- Middle of a levelling rod, which keeps a robot's gripper level as the lower arm leans.
- The finished rod measures 1,280 mm between pin centres.
- At each end sits a cast steel eye. Its neck is 50 mm across and ends 95 mm from the pin's centre. A 14 mm long spigot on the neck will be sized to suit the tube's bore.
- Load: 10 kN, push or pull, changing with every cycle.
- Any stretch tips the gripper: the rod's lever is only 126 mm with the arm leaning fully back.
- The eyes are bored to length after the rod is joined.
- Painted, indoors. 400 a year.

Stiffness decides here. A tube of 50 mm outside and 4 mm wall has 578 mm² of steel. Under 10 kN it carries 17 MPa and gives 0.09 mm over its length, which on the 126 mm lever tips the gripper by 0.04°. Buckling is remote: pinned at 1,280 mm, the tube would stand about 110 kN by Johnson's formula. Euler's would give 195 kN, but the steel yields at 136 kN.

The outside equals the eyes' necks, so the weld runs round a flush joint. The length is 1,280 − 2 × 95 − 2 × 3 = 1,084 mm, which leaves each weld a root gap of 3 mm. A sawn end is good enough, because the eyes are bored afterwards and take up the error. Push and pull swing the wall through 35 MPa, so each weld must reach through all 4 mm. A tube of 1,090 mm would fill the whole space between the necks, and a weld from outside might not reach the root. The gaps open the root over the spigots, and 11 mm of each spigot still lie in the bore.

S235 welds to cast steel without fuss, and a stronger steel would stretch just as much. A 4 mm hole, 60 mm from one end, lets the air out while the second eye is welded on.

The part in FreeCAD (millimetres):

```python
"""Lower rod tube."""

import FreeCAD as App
import Part
from FreeCAD import Vector

LOWER_LENGTH = 1280
EYE_NECK = 95
ROD_D = 50
ROD_WALL = 4
ROOT_GAP = 3  # between tube and neck, so that each weld reaches through the wall


def sleeve(inside, outside, length):
    return Part.makeCylinder(outside / 2, length).cut(Part.makeCylinder(inside / 2, length))


ROD_VENT = Part.makeCylinder(4 / 2, ROD_WALL + 2, Vector(ROD_D / 2 - ROD_WALL - 1, 0, 60), Vector(1, 0, 0))
centres = LOWER_LENGTH

piece = sleeve(ROD_D - 2 * ROD_WALL, ROD_D, centres - 2 * (EYE_NECK + ROOT_GAP))
piece = piece.cut(ROD_VENT)

result = piece
Part.show(result)
```
